Design the closed right hand of a 200 mm robot figure. It ends a hollow ABS forearm, is fixed for good, and takes a 5 N push when a child poses the arm.

Datum: the middle of the wrist face, 47.5 mm below the shoulder axis. From there the face rises by 2 degrees to front and back, about 0.3 mm at its ends. Positions are outward from the body's mid-plane, and ahead of the shoulder axis.
- The wrist face is roughly 14 x 17 mm, longer fore and aft.
- It has an opening 8.1 wide and 11.1 fore and aft, centred 51 out and 0.2 ahead, through a floor 1.6 thick.
- Just above the wrist, the front of the forearm lies about 9 ahead. Anything that rises there must pass in front of it.
- Four fingers and a thumb should be recognisable from a metre away.
- 100,000 a year; no side slides in the mould.

With no slides allowed, everything on the hand must draw up or down from the wrist, so I part the mould there. The fist is a block of 12 x 17 mm, 7.6 high, that narrows downward by 2 degrees.

Three grooves across the bottom and three down the inner side make four fingers of it, and bevels form the knuckles. The thumb is a separate bar, 3.2 wide and 4 thick. It slants up at 37 degrees in front of the forearm, so the parting line leaves the wrist there and climbs along the thumb. Its sides taper by 3 degrees and the bar is tilted by 6, which lets the rear face leave upward with 2.4 degrees of draft and the front face downward with 7.

A spigot of 8 x 11 stands 2.4 above the wrist. It passes the 1.6 mm floor and stops the hand from turning while the cement sets. ABS cements well to the ABS arm. The hand's top is flat, so it touches the wrist at the middle and leaves up to 0.3 open at front and back. The cement therefore goes on the spigot's sides, which have 0.05 of play and 2 x (8 + 11) x 1.6 = 61 mm² within the floor, ample for 5 N.

A solid block would sink at the surface. A pocket from the top leaves about 1 mm of wall in the spigot, 3 to 4 round the fist between the grooves, and 2.8 below, or 1.5 under the grooves.

The part in CadQuery (millimetres):

```python
"""Right fist. The origin is on the shoulder axis, in the body's mid-plane; the wrist face is at z = -47.5, and -y is ahead.
The left fist is drawn, at +x, and mirrored, so that outward is -x on the finished part."""

import math
import cadquery as cq

DRAFT = 1
SKIN_DRAFT = 2
WRIST_Z = -47.5
FIST_X, FIST_Y, FIST_W, FIST_D, FIST_H, FINGER = 51, -0.2, 12, 17, 7.6, 4.1
THUMB_X, THUMB_Y, THUMB_L, THUMB_W, THUMB_T, THUMB_SLANT, THUMB_DRAFT = 40.6, -10.9, 10, 3.2, 4, 37, 3
SPIGOT_W, SPIGOT_D, SPIGOT_H = 8, 11, 2.4


def tan(degrees):
    return math.tan(math.radians(degrees))


X = cq.Vector(1, 0, 0)
Z = cq.Vector(0, 0, 1)


def blade(start, way, across, w, h, length, draft=DRAFT):
    """A rib or window, w along across and h square to it at its start, widening by the draft."""
    grow = 2 * length * tan(draft)
    return (
        cq.Workplane(cq.Plane(origin=start, xDir=across, normal=way))
        .rect(w, h)
        .workplane(offset=length)
        .rect(w + grow, h + grow)
        .loft(ruled=True)
    )


THUMB = cq.Location((THUMB_X, THUMB_Y, WRIST_Z), (0, 1, 0), -THUMB_SLANT) * cq.Location(
    (0, 0, 0), (1, 0, 0), 2 * THUMB_DRAFT
)


def make_left_fist():
    low = WRIST_Z - FIST_H
    inset = FIST_H * tan(SKIN_DRAFT)
    wrist = cq.Sketch().rect(FIST_W, FIST_D).vertices().fillet(1.2).reset()
    knuckles = cq.Sketch().rect(FIST_W - 2 * inset, FIST_D - 2 * inset).vertices().fillet(1.2 - inset).reset()
    fist = (
        cq.Workplane("XY", origin=(FIST_X, FIST_Y, WRIST_Z))
        .placeSketch(wrist, knuckles.moved(cq.Location((0, 0, -FIST_H))))
        .loft(ruled=True)
    )

    # knuckles and curled fingertips
    for hand in (-1, 1):
        edge = FIST_X + hand * FIST_W / 2
        fist = fist.cut(
            cq.Workplane("XZ")
            .polyline([(edge - hand * 2.8, low), (edge, low), (edge, low + 2.4)])
            .close()
            .extrude(FIST_D, both=True)
        )
    gaps = cq.Sketch().push([(FIST_Y + k * FINGER, low) for k in (-1, 0, 1)]).trapezoid(1.4, 2.6, 80).reset()
    fist = fist.cut(cq.Workplane("YZ", origin=(FIST_X, 0, 0)).placeSketch(gaps).extrude(FIST_W, both=True))
    for k in (-1, 0, 1):
        fist = fist.cut(blade((FIST_X - FIST_W / 2, FIST_Y + k * FINGER, WRIST_Z), -Z, X, 1.8, 1, FIST_H))

    thumb = blade((THUMB_L / 2, 0, 0), -Z, X, THUMB_L, THUMB_W, THUMB_T, -THUMB_DRAFT)
    fist = fist.union(cq.Workplane(obj=thumb.val().moved(THUMB)))
    fist = fist.union(blade((FIST_X - FIST_W / 2, THUMB_Y + 2.6, WRIST_Z), -Z, X, 4.2, 5, 2.8, -10))  # the ball of the thumb
    fist = fist.union(blade((FIST_X, FIST_Y, WRIST_Z), Z, X, SPIGOT_W, SPIGOT_D, SPIGOT_H, -DRAFT))
    return fist.cut(blade((FIST_X, FIST_Y, low + 2.8), Z, X, SPIGOT_W - 2.4, SPIGOT_D - 2.4, 9))


result = make_left_fist().mirror("YZ")
```
